Needed: the outer bearing of a rotating winch handle, 12,000 a year, for use in salt water without grease.
- It goes into the handle's open end, a bore 18.5 mm across at the mouth that narrows 0.6° a side to a ledge 9.5 mm down. It must stay in for good and end flush.
- It turns on a fixed 6 mm steel pin that ends flush with the handle.
- A push-on ring on the pin, 12 mm across, lies between 1.5 and 2.4 mm below the end face. It keeps the handle on, so the cap must catch under it, with a little end play, and let it be fitted last from outside.
- The hand can press 100 N sideways.

A solid plug this size would sink and warp in the mould, so the cap is a shell: an outer skirt, a bearing tube and a 2 mm floor between them, with walls of 1.6 mm at the floor that thin to 1.3 mm at their free ends; the rim round the ring's recess is 2.4 mm thick. Polypropylene suits it, because it runs on wet steel without swelling tight.

The skirt is 18.7 mm across for an 18.5 mm mouth and has the same taper as the bore. The press fit therefore grips along the whole 9.5 mm down to the ledge.

From outside, a recess 14 mm across and 3 mm deep takes the 12 mm ring. Its floor lies 0.6 mm under the ring, which gives the end play and catches the handle. Below the floor the bore runs 6.5 mm along the pin, and its draft widens it from 6.2 mm at the floor to 6.34 mm at the inner end; 100 N on 6 × 6.5 mm is 2.6 MPa on average, and more at the narrow outer end until the bore has worn to the pin.

The part in OpenSCAD (millimetres):

```openscad
// Grip cap. The grip's upper bearing, pressed in down to its seat; the push-on ring lies in its recess.

$fn = 96;

DRAFT = 0.6;
PLAY = 0.2;  // running and slip fits of moulded pieces
CORNER = 0.8;  // inside corners of mouldings
TIGHT = 0.1;  // press fits in plastic
PIN_D = 6;
CAP_D = 18.5;
CAP_RECESS_D = 14;
CAP_RECESS = 3;
CAP_L = 9.5;
CAP_WALL = 1.6;

r = CAP_D / 2 + TIGHT;
bore = (PIN_D + PLAY) / 2;
roof = -CAP_RECESS - 2;

function lean(height, angle = DRAFT) = height * tan(angle);

function unit(v) = v / norm(v);

// Arc that rounds the corner p between its neighbours a and b
function fillet(a, p, b, radius) =
    let (
        u = unit(a - p),
        v = unit(b - p),
        half = acos(u * v) / 2,
        centre = p + unit(u + v) * radius / sin(half),
        from = p + u * radius / tan(half) - centre,
        start = atan2(from.y, from.x),
        sweep = -sign(cross(u, v)) * (180 - 2 * half),
        steps = ceil($fn / 4)
    )
    [for (i = [0 : steps])
        centre + radius * [cos(start + sweep * i / steps), sin(start + sweep * i / steps)]];

// Each point is [x, y, fillet radius]; radius 0 keeps the corner sharp
module rounded_polygon(points) {
    n = len(points);
    xy = [for (p = points) [p.x, p.y]];
    polygon([
        for (i = [0 : n - 1])
            each points[i].z == 0
                ? [xy[i]]
                : fillet(xy[(i + n - 1) % n], xy[i], xy[(i + 1) % n], points[i].z)
    ]);
}

module section() {
    rounded_polygon([
        [r, 0, 0],
        [r - lean(CAP_L), -CAP_L, 0],
        [r - CAP_WALL + 0.2, -CAP_L, 0],
        [r - CAP_WALL, roof, CORNER],
        [bore + CAP_WALL, roof, CORNER],
        [bore + CAP_WALL - 0.2, -CAP_L, 0],
        [bore + lean(CAP_L - CAP_RECESS), -CAP_L, 0],
        [bore, -CAP_RECESS, 0],
        [CAP_RECESS_D / 2 - 0.1, -CAP_RECESS, 0.5],
        [CAP_RECESS_D / 2, 0, 0],
    ]);
}

module cap() {
    rotate_extrude() section();
}

cap();
```
